Two butted gear racks, each 29 x 29 mm in section, must lie straight on this 1,300 mm length of a robot track's welded bed, above a tube 120 mm wide. Measured from the near end, the racks meet at 800 mm; ten M8 screws hold them, the first at 112.5 and the rest every 125, with 8 mm dowels at 765 and 835, all 9 mm in front of the racks' back face. The racks' own dowel holes are sold under size. A sheet cover is held by M6 screws at 18 and 940 mm, 14 mm behind that face. The pinion pushes the racks back with up to 3.4 kN, drives along them with 8.9 kN and presses or lifts them with 3.2 kN. Its teeth reach to 23 mm in front of the back face, and its underside runs 1 mm above the racks' underside, which is 11 mm above the tube. Sixty are needed a year.

The racks need a flat face under them and a straight one behind them, and a welded bed offers neither. So a flat S235 bar, 60 mm wide, is welded on first. Its land and shoulder are milled and ground afterwards, when welding can no longer pull them out of line.

The land is 11 mm thick and 23 mm wide. It supports the rack as far as the roots of its teeth and ends where the pinion's tips begin. The shoulder stands 4 mm higher. The rack's edge has a 1 mm chamfer, so 3 mm of height takes the 3.4 kN push, and the screws needn't.

The ten M8 threads go through the full 11 mm. The two dowel holes are reamed 0.02 mm under size to grip their pins. That is done through the racks once they are set and screwed down, as holes reamed beforehand wouldn't line up; the racks' own holes are then finished to 8 H7. The M6 cover threads go through the 15 mm behind the shoulder, whose top also carries the cover.

The model, in CadQuery:

```python
"""Rack seat 4.

x runs back across the bar from its middle, with the racks' back face at x = -7; y runs along it from its middle, with the near end at y = -650; z runs up from the tube.
The lists of places count y from the near end of the whole bed, where this bar begins at 5700.
"""

import cadquery as cq

BAY, MARGIN = 700, 50
LONG_BAYS, SHORT_BAYS = 8, 4
LONG, SHORT = LONG_BAYS * BAY + 2 * MARGIN, SHORT_BAYS * BAY + 2 * MARGIN
BED = LONG + SHORT
SHOULDER_H = 4
RACK_SEAT_W, RACK_SEAT_T, RACK_SEAT_JOINTS = 60, 11, (0, 2000, 4000, LONG, 7000, BED)
DOWEL_GRIP = 0.02
RACK_L = 1000
RACK_START = 500
RACK_COUNT = 8
RACK_HOLE_X = -16
RACK_HOLE_BACK = 9
RACK_HOLE_PITCH = 125
RACK_PIN_END = 35
RACK_PIN_D = 8
RACK_BACK_X = RACK_HOLE_X + RACK_HOLE_BACK
RACK_Y = [RACK_START + k * RACK_L for k in range(RACK_COUNT)]
RACK_SEAT_HOLE_Y = [RACK_HOLE_PITCH * (k + 0.5) for k in range(round(BED / RACK_HOLE_PITCH))]
RACK_PIN_Y = [y + d for y in RACK_Y for d in (RACK_PIN_END, RACK_L - RACK_PIN_END)]
SCREW_Y = 18
RACK_COVER_START, RACK_COVER_L, RACK_COVER_SHORT_L, RACK_COVER_SCREW_X = 60, 1880, 960, 7
RACK_COVERS = [(RACK_COVER_START + k * RACK_COVER_L, RACK_COVER_L) for k in range(4)] + [(RACK_COVER_START + 4 * RACK_COVER_L, RACK_COVER_SHORT_L)]


def within(ys, start, end):
    """Those of these places that lie between start and end, from the middle."""
    return [y - (start + end) / 2 for y in ys if start < y < end]


def rack_cover_holes(length):
    return [SCREW_Y, length - SCREW_Y] + [length / 2] * (length == RACK_COVER_L)


RACK_COVER_SCREW_Y = [start + y for start, length in RACK_COVERS for y in rack_cover_holes(length)]
RACK_SEATS = dict(enumerate(zip(RACK_SEAT_JOINTS, RACK_SEAT_JOINTS[1:]), 1))  # start, end


def rack_seat_bores(number):
    rows = [(RACK_HOLE_X, RACK_SEAT_HOLE_Y, 8), (RACK_HOLE_X, RACK_PIN_Y, RACK_PIN_D - DOWEL_GRIP),
            (RACK_COVER_SCREW_X, RACK_COVER_SCREW_Y, 6)]
    return [([(x, y) for y in within(ys, *RACK_SEATS[number])], d) for x, ys, d in rows]


def seat(width, thickness, datum, length, bores):
    """A bar with a land so thick, and a shoulder from x = datum on."""
    top = thickness + SHOULDER_H
    part = (
        cq.Workplane("XZ")
        .polyline([(-width / 2, 0), (width / 2, 0), (width / 2, top), (datum, top), (datum, thickness), (-width / 2, thickness)])
        .close()
        .extrude(length / 2, both=True)
    )
    for places, d in bores:
        part = part.cut(cq.Workplane("XY").pushPoints(places).circle(d / 2).extrude(top))
    return part


number = 4

start, end = RACK_SEATS[number]

result = seat(RACK_SEAT_W, RACK_SEAT_T, RACK_BACK_X, end - start, rack_seat_bores(number))
```
